The forearm of an 8 kg welding robot, from its roll reducer to its wrist.

Datum: the reducer's output face, x = 0 on the roll axis; y to the left, z up.

1. Reducer: 128 mm pilot, eight M6 on 108 mm, a 5 mm pin at y = 54.
2. Wrist: face at x = 595, four M8 on 112 mm at 80, 134, 226 and 280° from y toward z; 6 mm dowels on the same circle at 107 and 253°.
3. A 60 mm square motor at x = 152, z = −32 is held on a plate at y = 47 by M4 screws at x = 111 and 193, z = −48 and −16. Its 9 mm belt runs at y = 64 to a pulley at x = 721, z = 0, and needs protection from spatter.
4. A 30 mm torch hose enters and leaves on the axis, and must be easy to replace.
5. Loads: bending up to 950 N m, twist up to 220 N m. Keep it light.
6. 200 a year.

Hose and belt both want the middle of the arm, so I separate them. The beam lies to the left, from about y = 20 to 80, and is hollow for the belt. The hose leaves the root on the right, runs in the open beside the beam, and returns to the axis through a 62 mm collar at the wrist.

Such a cored, offset shape suits a sand casting. A356 keeps it light, and only the two ends and the left side are machined.

At its slimmest the beam is 60 × 101 mm with 6 mm walls. The full 950 N m there would give about 32 MPa with the arm rolled on its side, and the twist about 4 MPa. Stiffness and castability set the wall, not strength.

The root widens to a round bell for the reducer's pilot. A window of 161 × 86 mm on the left lets the motor in and the belt be tightened. Its flat rim takes six M4 for a sealed cover. The root's mouth, where the hose leaves, is open toward the wrist: a 4 mm silicone boot, glued over it round the hose, must keep spatter from the motor and belt.

CAD program (CadQuery, mm):

```python
"""Upper arm. Here x starts 217 behind the reducer's output face: the brief's x = 0 is x = 217."""

import math
import cadquery as cq


def ring(pcd, count, start=0, centre=(0, 0)):
    """Places on a bolt circle."""
    turns = [math.radians(start + 360 * k / count) for k in range(count)]
    return tuple((centre[0] + pcd / 2 * math.cos(t), centre[1] + pcd / 2 * math.sin(t)) for t in turns)


def grid(us, vs):
    return tuple((u, v) for u in us for v in vs)


def oblong(u0, u1, v0, v1, r=0):
    return ((u0, v0, r), (u1, v0, r), (u1, v1, r), (u0, v1, r))


STOCK = 3  # on cast faces that are machined
DRAFT = 1.5
LEAD = 0.5  # lead-in chamfer
NOTCH = 3.175  # a gauge key of this width drops into both notches of an axis at its zero
PITCH = {3: 0.5, 4: 0.7, 5: 0.8, 6: 1, 8: 1.25, 10: 1.5, 12: 1.75, 16: 2}  # ISO 261 coarse
REDUCER_4_LENGTH, REDUCER_4_OUT = 57, 128  # hollow cycloidal reducer 25 to 1, 120 N m, bore 62
OUTPUT_BOLTS = ring(108, 8, 22.5)
OUTPUT_DOWEL = (54, 5)  # radius, diameter
MOTOR_5_FACE = 47
CASE_4_FACE = 160
OUTPUT_4_FACE = CASE_4_FACE + REDUCER_4_LENGTH
FORK_X = 812
UPPER_ARM_WALL = 6
ROOT_ROWS = (
    (213, -84, 84, -84, 84, 80),
    (268, -84, 82, -84, 85, 66),
    (323, -80, 80, -83, 82, 52),
    (378, -72, 79, -80, 74, 42),
    (433, -60, 78, -76, 62, 36),
)
BEAM_ROWS = (
    (418, -6, 80, -78, 52, 18),
    (496, 12, 80, -71, 42, 16),
    (574, 19, 80, -66, 39, 15),
    (652, 20, 80, -62, 39, 15),
    (730, 17, 80, -60, 44, 15),
    (808, 2, 80, -61, 62, 18),
)
BEAM_ROOM_ROWS = (
    (400, 0, 74, -70, 44, 12),
    (484, 16, 74, -65, 36, 10),
    (568, 25, 74, -60, 33, 9),
    (652, 26, 74, -56, 33, 9),
    (736, 31, 74, -53, 36, 9),
    (820, 47, 74, -40, 30, 9),
)
COLLAR = ((0, 776), (67, 789), (73, 796, 4), (73, FORK_X + STOCK), (0, FORK_X + STOCK))
COLLAR_BORE = ((0, 720), (8, 720), (32, 780), (31, 800), (31, 845), (0, 845))
SIDE_Y, SIDE_COVER, SIDE_WINDOW = 82, (246, 434, -78, 34), (260, 421, -65, 21)
SIDE_BOLTS = grid((256, 340, 424), (-71, 27))
MOTOR_POSTS = ((316, 335), (403, 426))
MOTOR_PLATE_BOLTS = grid((328, 410), (-48, -16))
FORK_BOLTS = tuple(ring(112, 1, turn)[0] for turn in (80, 134, 226, 280))
FORK_DOWELS = (ring(112, 1, 107)[0], ring(112, 1, 253)[0])
UPPER_ARM_SEATS = (
    (0, 210),
    (88, 210),
    (88, 213),
    (REDUCER_4_OUT / 2 + LEAD, 213),
    (REDUCER_4_OUT / 2, 213 + LEAD),
    (REDUCER_4_OUT / 2, OUTPUT_4_FACE),
    (0, OUTPUT_4_FACE),
)
UPPER_ARM_FLATS = (  # machined faces: axis, box, level
    ("X", (-84, 92, -84, 84), FORK_X),
    ("Y", (240, 442, -88, 44), SIDE_Y),
    ("Y", (306, 420, -64, 12), MOTOR_5_FACE),
)
ROOT_PAD = ((305, 6, 42, 50, 85, 4), (387, 6, 42, 50, 75.5, 4))


def across(axis, level):
    """A workplane across an axis. Its normal is +X, -Y or +Z."""
    if axis == "X":
        return cq.Workplane("YZ", origin=(level, 0, 0))
    if axis == "Y":
        return cq.Workplane("XZ", origin=(0, level, 0))
    return cq.Workplane("XY", origin=(0, 0, level))


def outline(work, corners):
    """Draws a wire of straight lines with rounded corners."""
    tips, turns = [cq.Vector(c[0], c[1]) for c in corners], []
    for k, (tip, corner) in enumerate(zip(tips, corners)):
        radius = corner[2] if len(corner) > 2 else 0
        back, on = (tips[k - 1] - tip).normalized(), (tips[(k + 1) % len(tips)] - tip).normalized()
        half = back.getAngle(on) / 2
        if radius and half < 1.57:
            run = radius / math.tan(half)
            turns.append((tip + back * run, tip + (back + on).normalized() * (radius / math.sin(half) - radius), tip + on * run))
        else:
            turns.append((tip,))
    for k, turn in enumerate(turns):
        work = work.lineTo(turn[0].x, turn[0].y) if k else work.moveTo(turn[0].x, turn[0].y)
        if len(turn) == 3:
            work = work.threePointArc((turn[1].x, turn[1].y), (turn[2].x, turn[2].y))
    return work.close()


def prism(axis, corners, start, end):
    """Extrudes an outline along an axis."""
    return outline(across(axis, start), corners).extrude(start - end if axis == "Y" else end - start)


def block(x0, x1, y0, y1, z0, z1, r=0):
    return prism("Z", oblong(x0, x1, y0, y1, r), z0, z1)


def turned(profile):
    """Revolves a profile of (radius, x) about the X axis."""
    plane = cq.Plane(origin=(0, 0, 0), xDir=(0, 0, -1), normal=(0, -1, 0))
    return outline(cq.Workplane(plane), profile).revolve(360, (0, 0, 0), (0, 1, 0))


def lofted(rows, wall=0, parting=0):
    """Lofts rounded sections along X, less a wall. Their flanks lean in from the parting."""
    lean, sections = math.tan(math.radians(DRAFT)), []
    for level, u0, u1, v0, v1, r in rows:
        u0, u1, v0, v1, r = u0 + wall, u1 - wall, v0 + wall, v1 - wall, r - wall
        low, high = lean * (parting - v0), lean * (v1 - parting)
        corners = ((u0 + low, v0, r), (u1 - low, v0, r), (u1, parting), (u1 - high, v1, r), (u0 + high, v1, r), (u0, parting))
        sections.append(outline(across("X", level), corners).val())
    return cq.Workplane(obj=cq.Solid.makeLoft(sections, len(rows) == 2))


def bores(way, level, places, profile):
    """Cutters of a (radius, depth) profile that go into the face that looks that way."""
    into = -1 if way == "+X" else 1
    cutter = (
        cq.Workplane("XZ")
        .polyline([(r, into * depth) for r, depth in profile])
        .close()
        .revolve(360, (0, 0, 0), (0, 1, 0))
        .val()
    )
    return across(way[1], level).pushPoints(places).eachpoint(lambda place: cutter.moved(place), True)


def tapped(way, level, places, m, depth):
    """Blind threads, with the tap drill's run-out and point."""
    core, floor = (m - PITCH[m]) / 2, depth + 2 * PITCH[m]
    tip = floor + core * math.tan(math.radians(20))
    return bores(way, level, places, ((0, 0), (m / 2, 0), (m / 2, depth), (core, depth), (core, floor), (0, tip)))


def reamed(way, level, places, d, depth):
    """Blind H7 holes for dowels."""
    return bores(way, level, places, ((0, 0), (d / 2, 0), (d / 2, depth), (0, depth + d / 2 * math.tan(math.radians(20)))))


def upper_arm_skin():
    zero_pad = (
        outline(across("Z", 60), oblong(216, 262, -18, 18, 6))
        .extrude(92 - 60, taper=DRAFT)
        .faces(">Z")
        .edges()
        .fillet(3)
    )
    return (
        lofted(ROOT_ROWS)
        .union(turned(((0, 210), (86, 210), (86, 246, 4), (70, 256), (0, 256))))
        .union(lofted(BEAM_ROWS))
        .union(prism("Y", oblong(*SIDE_COVER, 12), 40, SIDE_Y + STOCK))
        .union(turned(COLLAR))
        .union(lofted([(x, 10, 81.5, -62, 56, 16) for x in (794, FORK_X + STOCK)]))
        .union(zero_pad)  # zero mark pad
        .union(lofted(ROOT_PAD, parting=60))
    )


def upper_arm_core():
    (x, *mouth) = ROOT_ROWS[-1]
    core = (
        lofted((*ROOT_ROWS[:-1], (x + 2, *mouth)), UPPER_ARM_WALL)
        .cut(block(200, 238, -90, 90, -90, 90))
        .cut(block(BEAM_ROWS[0][0], 440, -4, 90, -90, 90))
        .union(lofted(BEAM_ROOM_ROWS))
        .union(prism("Y", oblong(*SIDE_WINDOW, 8), 20, SIDE_Y + 20))
        .union(turned(((0, 190), (27, 190), (27, 228), (34, 240), (0, 240))))
    )
    for x0, x1 in MOTOR_POSTS:
        core = core.cut(block(x0, x1, 32, MOTOR_5_FACE + STOCK, -90, 0, 3))
    return core


arm = upper_arm_skin().cut(upper_arm_core()).cut(turned(COLLAR_BORE))
for axis, box, level in UPPER_ARM_FLATS:
    arm = arm.cut(prism(axis, oblong(*box, 8), level, level + STOCK + 1))
arm = arm.cut(turned(UPPER_ARM_SEATS))

# a milled notch that shows an axis's zero
arm = arm.cut(prism("X", oblong(-NOTCH / 2, NOTCH / 2, 91.5 - NOTCH / 2, 97.5 + NOTCH / 2, 1.58), 216, 222))

dowel_radius, dowel_d = OUTPUT_DOWEL
arm = (
    arm.cut(tapped("-X", OUTPUT_4_FACE, OUTPUT_BOLTS, 6, 14))
    .cut(reamed("-X", OUTPUT_4_FACE, ((dowel_radius, 0),), dowel_d, dowel_d + 3))
    .cut(tapped("+X", FORK_X, FORK_BOLTS, 8, 16))
    .cut(reamed("+X", FORK_X, FORK_DOWELS, 6, 9))
    .cut(tapped("+Y", SIDE_Y, SIDE_BOLTS, 4, 8))
    .cut(tapped("+Y", MOTOR_5_FACE, MOTOR_PLATE_BOLTS, 4, 9))
)

result = arm
```
